When a dispenser primes its tubes, eight tips in a row, 9 mm apart, drip into a trough that must drain by itself into a waste tank. It slides in from the front and comes out for rinsing with water, ethanol or bleach.

Measure forward from the rear stop wall of its bed, up from the bed's floor, and sideways from the row of tips.

- The bed reaches 8.35 mm left and 8.05 mm right. Its floor ends 98.5 mm forward. The rear wall is 3 mm thick and 6 mm high.
- The tips hang 11.5 to 74.5 mm forward. The pump's underside is 22 mm up.
- The tank is open from 110 to 127 mm forward. Its rim lies 10 mm below the floor, with a notch to 13.5 mm for taking the trough out.
- A sprung 2.5 mm ball presses from the left, 5 mm forward and 2.5 mm up.
- A light sensor must detect the trough. Its 4 mm gap is centred 8.5 mm up and runs from 17 to 25 mm behind the wall.

We build 500 a year.

Self-draining decides the shape: a gutter whose floor falls 2 mm over 114 mm to a spout above the tank. The trough is milled from black polypropylene, which stands ethanol and bleach; natural stock is translucent and could let the sensor's light through.

- The body is 16 x 130 x 13 mm, which leaves 9 mm under the pump. The gutter is 12 mm wide with a round bottom, so nothing stays in corners, and has 2 mm side walls.
- The spout, 122 mm forward, has a 5 mm bore and reaches 12.5 mm down. That is 2.5 mm below the tank's rim, so drips land inside, yet 1 mm above the notch.
- A tail runs back over the rear wall with 1.5 mm to spare. Its last 8 mm are only 2 mm thick, so they have 1 mm above and below in the sensor's gap, and enter it by 6 mm.
- A 2 mm hole in the left side takes the ball, which holds the trough against its stop.

CAD program (OpenSCAD, mm):

```openscad
// Priming trough. It stands on the bed's floor, z = 0; its rear end, y = 43, meets the rear stop wall, and -y is forward.
// TROUGH_Z, SNAP_Z and FIN_Z are heights above a level 10.5 mm below that floor.

$fn = 96;

TROUGH_W = 16;
TROUGH_Y = [-87, 43];
TROUGH_Z = 10.5;
TROUGH_H = 13;
SPOUT_Y = -79;
GUTTER_R = 6;
SNAP_Y = 38;
SNAP_Z = 13;
FIN_Z = 19;
GUTTER = [[0, SPOUT_Y, GUTTER_R + 1.5], [0, TROUGH_Y[1] - GUTTER_R - 2, GUTTER_R + 3.5]];  // its floor falls to the spout
PLUNGER_BALL = 2.5;
DETENT_D = 0.8 * PLUNGER_BALL;
eps = 0.01;

rear = TROUGH_Y[1];

// A rectangle from x[0] to x[1] and from y[0] to y[1].
module rect(x, y) {
    translate([x[0], y[0]])
        square([x[1] - x[0], y[1] - y[0]]);
}

module body() {
    linear_extrude(TROUGH_H)
        offset(r = 2.2) offset(delta = -2.2)
            rect([-TROUGH_W / 2, TROUGH_W / 2], TROUGH_Y);
}

// its thin tip breaks the trough sensor's beam
module vane() {
    bottom = FIN_Z - 1 - TROUGH_Z;
    difference() {
        translate([0, 0, bottom])
            linear_extrude(TROUGH_H - bottom)
                offset(r = -2.6) offset(delta = 2.6) {
                    rect([-3, 3], [rear - 1, rear + 23]);
                    rect([-5.7, 5.7], [rear - 1, rear]);
                }
        translate([0, 0, FIN_Z + 1 - TROUGH_Z])
            linear_extrude(TROUGH_H)
                rect([-3 - eps, 3 + eps], [rear + 15, rear + 23 + eps]);
    }
}

module spout() {
    translate([0, SPOUT_Y, -12.5])
        cylinder(r = 4, h = 12.5 + eps);
}

// A round-bottomed channel, open at the top.
module gutter() {
    hull()
        for (end = GUTTER)
            translate(end) {
                sphere(r = GUTTER_R);
                cylinder(r = GUTTER_R, h = TROUGH_H);
            }
}

difference() {
    union() {
        body();
        vane();
        spout();
    }
    gutter();
    translate([0, SPOUT_Y, GUTTER_R - 20])
        cylinder(d = 5, h = 20);
    translate([-TROUGH_W / 2, SNAP_Y, SNAP_Z - TROUGH_Z])
        rotate([0, -90, 0])
            translate([0, 0, -1])
                cylinder(d = DETENT_D, h = 1 + eps);
}
```
